Users close a centrifuge rotor by turning this knob, which drives the stud that pulls the lid down. Heights are from the thrust washer's top, on which the knob slides.

- Thrust washer: 12.2 mm bore, 18 mm outside, lying on a 138 mm lid.
- Stud: 12.56 mm knurled shank, with an 18 mm head from +4.5 to +6 mm that pulls down with 1.1 kN.
- On the head lie loose washers, 18.6 mm across, up to +10.8 mm when clamped. They must then stay centred, and the topmost must stand free to be pressed by a 13 mm collar.
- Above, from +19.8 mm, is a second knob, 44 mm across. Users must reach past it and never mistake one for the other.
- Gloved hand, up to 3 N m.
- Steam at 121 °C, ethanol.
- Yearly need: 600.

Gloved fingers must reach past a 44 mm knob, so this one is 56 mm across and shows 6 mm all round it. At 3 N m each side of the hand then pushes with 3,000 / 56 = 54 N. The rim is finely knurled, with 1 mm rounded edges.

Strength hardly matters here. 6061-T6 turns well, stands steam once anodised, and takes a red colour that sets the knob apart.

The height is 10 mm. A well 19.5 mm across and 5.5 mm deep takes the stud's head and keeps the clamped washers centred, while the top one stands 0.8 mm proud for the collar. Under the well a 4.5 mm web remains. The stud's head bears on this web and carries the pull, so the press fit in the 12.5 mm bore has only torque to pass. The bore has a 0.4 mm chamfer to start the knurl.

The model, in build123d:

```python
"""Lid knob."""

from build123d import *

EDGE = 0.4
KNOB_D, KNOB_H, KNOB_EDGE, WELL_D = 56, 10, 1, 19.5
KNOB_BORE = 12.5
WELL_DEPTH = 5.5
BASE = (Align.CENTER, Align.CENTER, Align.MIN)

with BuildPart() as knob:
    Cylinder(KNOB_D / 2, KNOB_H, align=BASE)  # finely knurled for a gloved hand
    fillet(knob.edges().filter_by(GeomType.CIRCLE), KNOB_EDGE)
    with Locations((0, 0, KNOB_H)):
        CounterBoreHole(KNOB_BORE / 2, WELL_D / 2, WELL_DEPTH)
    with Locations((0, 0, KNOB_H - WELL_DEPTH)):
        CounterSinkHole(KNOB_BORE / 2, KNOB_BORE / 2 + EDGE, counter_sink_angle=90)

result = knob.part
```
